Needed: the right-hand support of a desktop arm's shoulder servo, standing on a turret floor; measure from the vertical waist axis and the floor's top. The servo (case 40.5 × 20.2 mm, four M4 screws on 48.5 × 10 mm, ribbed ears 54.5 mm long) lies outside with its mounting face 29.5 mm to the right, its shaft pointing inward 28 mm ahead and 44 mm up, 10 mm from the middle of the case, which slopes down and back at 45°; it stalls at 2.5 N m. Two M3 screws stand up from the floor 20.5 mm to the right, 19 mm ahead and 24 mm behind, with a hexagon post of 4.7 mm across flats at 17.5 mm right and 8 mm behind. The part is lowered past the deck that this post carries, whose lug reaches 21.5 mm to the right, from 5 to 11 mm behind, and whose edge behind the lug lies at 16.3 mm. The shaft must be able to line the part up before it is tightened.

The servo needs an upright plate and the floor needs a flat foot, so one bend in 2 mm 5052-H32 does both. The blank is laser-cut.

The servo drops through a 21 × 41 mm window, with a slot for the ribs on its ears. Its M4 screws go into threads tapped in the sheet. Two millimetres give nearly three turns, and the stall torque puts only about 2.5 / 0.0485 / 2 = 26 N on each screw.

The head is an arc of 20.5 mm radius round the shaft, which leaves 3.4 mm outside the nearest threads. Straight edges run from it, tangent, towards the foot. The head overhangs the foot at the front, because the shaft lies ahead of the foot's front edge.

The foot turns inward on to the two screws. Its holes are 3.4 mm, so the cheek can shift a little until the shaft has found its line. A notch back to 22 mm from the axis clears the post, and lets the foot down past the deck's lug with 0.5 mm to spare. Behind the notch the foot reaches in to 16.5 mm, and passes the deck's edge with only 0.2 mm.

The model, in build123d:

```python
"""Right cheek. x is to the right of the waist axis and y behind it; z counts from the bench, 34 mm below the floor's top."""

from math import acos, atan2, cos, degrees, hypot, radians, sin
from build123d import *

SHOULDER_Y, SHOULDER_Z = -28, 78  # the servo's shaft
T = 2
BEND_R = T  # the least that 5052-H32 bears
BEND = BEND_R + T
M2, M3, M4 = 2, 3, 4
CLEAR = {M2: 2.2, M3: 3.4, M4: 4.2}
SERVO_L = 40.5
SERVO_NOSE = 10.25
SERVO_MID = SERVO_L / 2 - SERVO_NOSE
SERVO_OVER_EARS = 54.5
SERVO_RIB = 1.8
SERVO_HOLES = [(x, SERVO_MID + y) for y in (-48.5 / 2, 48.5 / 2) for x in (-5, 5)]
SERVO_WINDOW = (21, 41)
SERVO_TILT = 45
BASE_BEARING = (25, 32, 4, 0, 0)  # 6705
BASE_H = 21
STANDOFF_H = 3
HUB_DISC_Z = BASE_H + STANDOFF_H
BEARING_Z = HUB_DISC_Z + 2 * T
FLOOR_Z = BEARING_Z + BASE_BEARING[2]
DECK_POSTS = [(x, y) for half, y in ((17.5, 8), (12.8, 33.5)) for x in (-half, half)]
TURRET_W, TURRET_FRONT, TURRET_BACK = 59, -27, 31
CHEEK_R, CHEEK_FOOT_X, CHEEK_KNEE_H, CHEEK_HEEL_H = 20.5, 16.5, 7.5, 14
CHEEK_HOLE = (23, 10.5)  # y, and height above the floor's top; a spare hole
CHEEK_SCREWS = [(x, y) for x in (-20.5, 20.5) for y in (-19, 24)]
X = Vector(1, 0, 0)
Z = Vector(0, 0, 1)


def polar(radius, angle):
    return radius * cos(radians(angle)), radius * sin(radians(angle))


def tangent(point, centre, radius, side):
    """Where a line from point touches the circle; side 1 lies anticlockwise of point."""
    du, dv = point[0] - centre[0], point[1] - centre[1]
    u, v = polar(radius, degrees(atan2(dv, du) + side * acos(radius / hypot(du, dv))))
    return centre[0] + u, centre[1] + v


def outline(*corners, mode=Mode.ADD):
    """A polygon in the open sketch; a corner (u, v, radius) is rounded."""
    with BuildSketch(mode=Mode.PRIVATE) as shape:
        Polygon(*[c[:2] for c in corners], align=None)
        for u, v, *radius in corners:
            if radius:
                fillet(shape.vertices().sort_by_distance((u, v))[0], radius[0])
    add(shape.sketch, mode=mode)


def holes(diameter, places):
    with Locations(*places):
        Circle(diameter / 2, mode=Mode.SUBTRACT)


def servo_seat(place):
    """Window, rib notches and tapped holes for a standard servo (48.5 x 10)."""
    with Locations(place * Pos(0, SERVO_MID)):
        RectangleRounded(*SERVO_WINDOW, 0.5, mode=Mode.SUBTRACT)
        SlotOverall(SERVO_OVER_EARS - 3, SERVO_RIB + 0.8, rotation=90, mode=Mode.SUBTRACT)
    holes(M4, [place * Pos(p) for p in SERVO_HOLES])


def bend(middle, first, second, length):
    """The square bend between the faces that look along first and second, about middle."""
    with BuildSketch(Plane(middle, x_dir=first, z_dir=first.cross(second)), mode=Mode.PRIVATE) as section:
        Circle(BEND)
        Circle(BEND_R, mode=Mode.SUBTRACT)
        Rectangle(BEND, BEND, align=Align.MIN, mode=Mode.INTERSECT)
    extrude(section.sketch, amount=length / 2, both=True)


def wall_plane(side, width):
    """The inner face of the left (-1) or right (1) wall of a channel; sketches are in y, z."""
    return Plane.YZ.offset(side * (width / 2 - T))


foot_z, root = FLOOR_Z + T, TURRET_W / 2 - BEND
shoulder, knee, heel = (SHOULDER_Y, SHOULDER_Z), (TURRET_FRONT, foot_z + CHEEK_KNEE_H), (TURRET_BACK, foot_z + CHEEK_HEEL_H)
lug_y = DECK_POSTS[1][1]
with BuildPart() as cheek:
    with BuildSketch(wall_plane(1, TURRET_W)):
        outline((TURRET_FRONT, foot_z + BEND), (TURRET_BACK, foot_z + BEND), (*heel, 3), tangent(heel, shoulder, CHEEK_R, 1),
                tangent(knee, shoulder, CHEEK_R, -1), (*knee, 1))
        with Locations(shoulder):
            Circle(CHEEK_R)
        servo_seat(Pos(shoulder) * Rot(0, 0, -90 - SERVO_TILT))
        holes(CLEAR[M3], [(CHEEK_HOLE[0], foot_z + CHEEK_HOLE[1])])
    extrude(amount=T)
    bend((root, (TURRET_FRONT + TURRET_BACK) / 2, foot_z + BEND), X, -Z, TURRET_BACK - TURRET_FRONT)
    with BuildSketch(Plane.XY.offset(foot_z)):
        outline((root, TURRET_FRONT), (root, TURRET_BACK), (CHEEK_FOOT_X, TURRET_BACK, 1), (CHEEK_FOOT_X, lug_y + 8, 1),
                (22, lug_y + 4.5, 1), (22, lug_y - 4.5, 1), (CHEEK_FOOT_X, lug_y - 8, 1), (CHEEK_FOOT_X, TURRET_FRONT, 1))
        holes(CLEAR[M3], CHEEK_SCREWS[2:])
    extrude(amount=T)

result = cheek.part
```
